An upright slide hangs on two carriages that run along a beam, one above the other. Design the piece between them. Heights are from the table.

The carriages are 48 mm high, centred at 97.5 and 146, with front faces in one plane. Each has four M4 threads on a 25 mm square, good for 7 mm of screw. Only the lower carriage is driven; its underside is the reference for squareness.

The slide's back is a flat profile, 40 mm wide, from 13 to 290. It has two T-slots for M4 nuts at ±10, and takes two 3 mm dowels on its centreline, at 62 and 180. It is screwed on last, from behind. Keep it within 10 mm of the carriages.

The slide's tool sits 70 mm ahead of its back, carries 10 kg and can push with 530 N in a stall. We make 300 a year.

Access drives this layout. The slide goes on last and from behind, so its four screws must lie clear of the carriages, which cover 73.5 to 170 mm. I run the plate from 54 to 188 mm and put those screws at 62 and 180.

The eight carriage screws go in first from the front. Their heads sink into counterbores 4.5 mm deep, so that the slide's back lies flat. In an 8 mm plate that leaves 3.5 mm under each head. A stall gives 530 × 0.078 = 41 N m; over the 73.5 mm between the outermost rows that is about 280 N a screw.

A ledge 1.5 mm high bears on the lower carriage's underside and squares the plate. Two pressed dowels, 118 mm apart, pass that on to the slide. Ledge, faces and dowel holes must agree, so the plate is milled from 6061-T6. It is 40 mm wide, like the slide.

The model, in CadQuery:

```python
"""Adapter plate. Its ledge bears on the underside of the lower, driven carriage.
y is the height from the table, and z points forward from the carriages' front faces."""

import math
import cadquery as cq

PLATE_T = 8
CLEAR = {3: 3.4, 4: 4.5, 5: 5.5}
COUNTERBORE = {4: (8, 4.5), 5: (9.5, 5.2)}
DRILL_POINT = 140
DOWEL_D = 3
DOWEL_L = 8
REAM_DRILL, REAM_PAST = 2.8, 0.5
LEDGE = 1.5  # how far the ledge reaches back under the lower carriage
PROFILE_W = 40
SLOT_X = 10
CARRIAGE_W = 48
TOOL_PITCH = 25
BEAM_Z = 97.5
SPACER_T = 8.5
ADAPTER_W, ADAPTER_Z, ADAPTER_EDGE = 40, (54, 188), 8
ADAPTER_LEDGE_W = 5
GUIDE_Z = BEAM_Z + PROFILE_W + SPACER_T
ADAPTER_LEDGE = BEAM_Z - CARRIAGE_W / 2


def grid(across, along, centre=(0, 0)):
    return [(centre[0] + i * across / 2, centre[1] + j * along / 2) for j in (-1, 1) for i in (-1, 1)]


ADAPTER_SUNK = [p for z in (BEAM_Z, GUIDE_Z) for p in grid(TOOL_PITCH, TOOL_PITCH, (0, z))]
ADAPTER_DOWELS = [(0, ADAPTER_Z[0] + ADAPTER_EDGE), (0, ADAPTER_Z[1] - ADAPTER_EDGE)]
ADAPTER_HOLES = [(x, z) for _, z in ADAPTER_DOWELS for x in (-SLOT_X, SLOT_X)]


def dowel_seat():
    depth = DOWEL_L / 2 + REAM_PAST
    point = REAM_DRILL / 2 / math.tan(math.radians(DRILL_POINT / 2))
    return (
        cq.Workplane("XZ")
        .polyline([
            (0, 0),
            (DOWEL_D / 2, 0),
            (DOWEL_D / 2, -DOWEL_L / 2),
            (REAM_DRILL / 2, -DOWEL_L / 2),
            (REAM_DRILL / 2, -depth),
            (0, -depth - point),
        ])
        .close()
        .revolve(360, (0, 0), (0, 1))
    )


ledge = cq.Workplane("XY", origin=(0, ADAPTER_LEDGE - ADAPTER_LEDGE_W / 2, -LEDGE)).box(
    ADAPTER_W, ADAPTER_LEDGE_W, LEDGE, centered=(True, True, False)
)

plate = (
    cq.Workplane("XY", origin=(0, ADAPTER_Z[0], 0))
    .box(ADAPTER_W, ADAPTER_Z[1] - ADAPTER_Z[0], PLATE_T, centered=(True, False, False))
    .union(ledge)
)

for x, y in ADAPTER_DOWELS:
    plate = plate.cut(dowel_seat().translate((x, y, PLATE_T)))

plate = (
    plate.faces(">Z").workplane(origin=(0, 0, PLATE_T))
    .pushPoints(ADAPTER_SUNK)
    .cboreHole(CLEAR[4], *COUNTERBORE[4])
    .faces(">Z").workplane(origin=(0, 0, PLATE_T))
    .pushPoints(ADAPTER_HOLES)
    .hole(CLEAR[4])
)

result = plate
```
